One end of a transformer's output winding has to reach the board through two pins at once. Please design that joint.

The datum is the point midway between the pins, at the board's top face. The pins are 1.0 mm across, at x = ±2.5 mm. Six enamelled copper strands of 0.85 mm come down a 2.0 mm wide slot at x = 0, centred 0.9 mm in front of the pins' line and ending 6.2 mm up. A wall stands 2.0 mm behind that line. The next pin, 7.5 mm from the datum, carries a solder joint of 1.65 mm radius at 59 V to this one.

Current is 27 A rms at 100 kHz, shared by the pins. Solder must not touch the board. Two per transformer, 200,000 a year.

Six strands make 3.4 mm², so 27 A gives 7.9 A/mm². Sending three to each pin shares the current at 13.5 A. I use the stripped strand ends themselves, wrapped by hand and dip-soldered.

The strands leave the slot two abreast and three deep, a tail of 1.9 by 3.15 mm, and part below it to left and right. Solder bridges the two sides, so the pins still share if one wrap is poorer.

The wraps are centred 3.3 mm above the board, which gives the strands 2.9 mm below the rail in which to part. Each has three turns at 0.9 mm pitch, leaning 5°. The small lean keeps the lowest solder 1.8 mm off the board. An outside radius of 1.5 mm clears the wall by 0.5 mm and limits the reach towards the next pin.

The part in CadQuery (millimetres):

```python
"""End wire wrap. Six strands part under the slot, three to each pin, and solder bridges them; the origin is between the pins, 3.3 above the board's top face."""

import cadquery as cq

RAIL_H = 5.2
PIN_PITCH = 5
ROW_Y = 12.5
PIN_D = 1
WIRE = 0.85
STRAND_ROW = 1.05
TAIL_W, TAIL_Y, TAIL_Z = 1.9, 13.4, -4.4  # where the enamel ends in a slot
WRAP_WIRE, WRAP_PITCH, WRAP_ROWS, SOLDER_GAP = 1, 0.9, 3, 0.02
END_WRAP_Z, END_WRAP_R, END_WRAP_LEAN = -8.1, 1, 5


def pin_wrap(z, radius, lean, rows):
    """Tinned strands that come down a slot in so many rows and go round the pin to its right, filled with solder."""
    profile = (
        cq.Sketch()
        .push([(radius, (i - WRAP_ROWS // 2) * WRAP_PITCH) for i in range(WRAP_ROWS)])
        .circle(WRAP_WIRE / 2)
        .reset()
        .push([(radius / 2, 0)])
        .rect(radius, WRAP_ROWS * WRAP_PITCH)
        .reset()
        .clean()
    )
    wrap = (
        cq.Workplane("XZ")
        .placeSketch(profile)
        .revolve(360, (0, 0, 0), (0, 1, 0))
        .rotate((0, 0, 0), (0, 1, 0), lean)
    )

    slot = cq.Location(cq.Vector(-PIN_PITCH / 2, ROW_Y - TAIL_Y, -RAIL_H - z))
    tail = cq.Sketch().rect(TAIL_W, rows * STRAND_ROW).vertices().fillet(WIRE / 2).reset().moved(slot)
    foot = (
        cq.Sketch()
        .rect(TAIL_W, TAIL_W)
        .vertices()
        .fillet(WIRE)
        .reset()
        .moved(cq.Location(cq.Vector(-PIN_D, 0, 0)))
    )
    strands = cq.Workplane("XY").placeSketch(tail, foot).loft()
    end = cq.Workplane("XY").placeSketch(tail).extrude(RAIL_H + TAIL_Z)
    pin = cq.Workplane("XY").circle(PIN_D / 2 + SOLDER_GAP).extrude(2 * RAIL_H, both=True)
    return wrap.union(strands).union(end).cut(pin)


half = cq.Workplane("YZ").rect(4 * PIN_PITCH, 4 * PIN_PITCH).extrude(2 * PIN_PITCH)
wrap = (
    pin_wrap(END_WRAP_Z, END_WRAP_R, END_WRAP_LEAN, 3)
    .translate((PIN_PITCH / 2, 0, 0))
    .intersect(half)
)

result = wrap.union(wrap.mirror("YZ"))
```
